- Two of these hang a 5.8 kg advertising display under the ceiling of a coffee kiosk, one on each column of its mounting holes.
- Datum: the ceiling's underside and the display's flat back.
- Ceiling: two M5 threads, 36 mm apart, 26 mm behind the display's back and centred on the column of holes.
- Display: M6 threads 97.5 and 297.5 mm below the ceiling. Its centre of mass is 197.5 mm below the ceiling and 22.5 mm ahead of its back.
- The kiosk is wheeled over sills and into vans with the display in place: count on 1 g forward or backward on top of its weight.
- Seen from behind through glazed doors.
- 200 a year.

Each hanger carries 28.4 N, but the jolts decide its thickness. A 1 g push at 197.5 mm gives 5.6 N m at the ceiling, and the display's weight ahead of the screws adds 1.4 N m. The weakest place is the flange across its two screw holes, where 49 mm of width is left. In 3 mm steel that is 7,000 / 73.5 = 95 MPa, safe for mild steel. In 2 mm it would be over 210 MPa, so 3 mm it is.

The shape is one strip, 60 mm wide, folded once: a 40 mm flange under the ceiling and a leg that runs 20 mm past the lower display screw. Leg and flange both lie behind the display, so the screws stay reachable with it in place.

It is laser-cut, folded and coated black. The strip is symmetrical, so the same piece serves left and right.

The part in CadQuery (millimetres):

```python
"""Display hanger, drawn midway between its two places in the kiosk: the ceiling's underside is z = 2021, the display's back is y = 75 with its picture toward -y, and its column of holes is x = 0."""

import cadquery as cq

CLEAR = {3: 3.4, 4: 4.5, 5: 5.5, 6: 6.6, 8: 9}  # clearance holes for metric screws
ROOF_Z = 2023
SHEET = 2
HEAVY = 3
CEILING_Z = ROOF_Z - SHEET
DISPLAY, DISPLAY_Y, DISPLAY_TOP, VESA = (700, 385, 45), 75, 2016, 200


def both(size, about=0):
    return about - size / 2, about + size / 2


VESA_Z = both(VESA, DISPLAY_TOP - DISPLAY[1] / 2)

hanger = (
    cq.Workplane("YZ")
    .polyline([
        (DISPLAY_Y + 40, CEILING_Z),
        (DISPLAY_Y, CEILING_Z),
        (DISPLAY_Y, VESA_Z[0] - 20),
        (DISPLAY_Y + HEAVY, VESA_Z[0] - 20),
        (DISPLAY_Y + HEAVY, CEILING_Z - HEAVY),
        (DISPLAY_Y + 40, CEILING_Z - HEAVY),
    ])
    .close()
    .extrude(30, both=True)
)

# the bend, inside and outside
hanger = (
    hanger.edges("|X")
    .edges(cq.selectors.NearestToPointSelector((0, DISPLAY_Y + HEAVY, CEILING_Z - HEAVY)))
    .fillet(HEAVY)
)
hanger = (
    hanger.edges("|X")
    .edges(cq.selectors.NearestToPointSelector((0, DISPLAY_Y, CEILING_Z)))
    .fillet(2 * HEAVY)
)

hanger = (
    hanger.faces(">Z")
    .workplane(origin=(0, DISPLAY_Y + 26, CEILING_Z))
    .rarray(36, 1, 2, 1)
    .hole(CLEAR[5], HEAVY)
)
hanger = (
    hanger.faces("<Y")
    .workplane(origin=(0, DISPLAY_Y, 0))
    .pushPoints([(0, z) for z in VESA_Z])
    .hole(CLEAR[6], HEAVY)
)

result = hanger
```
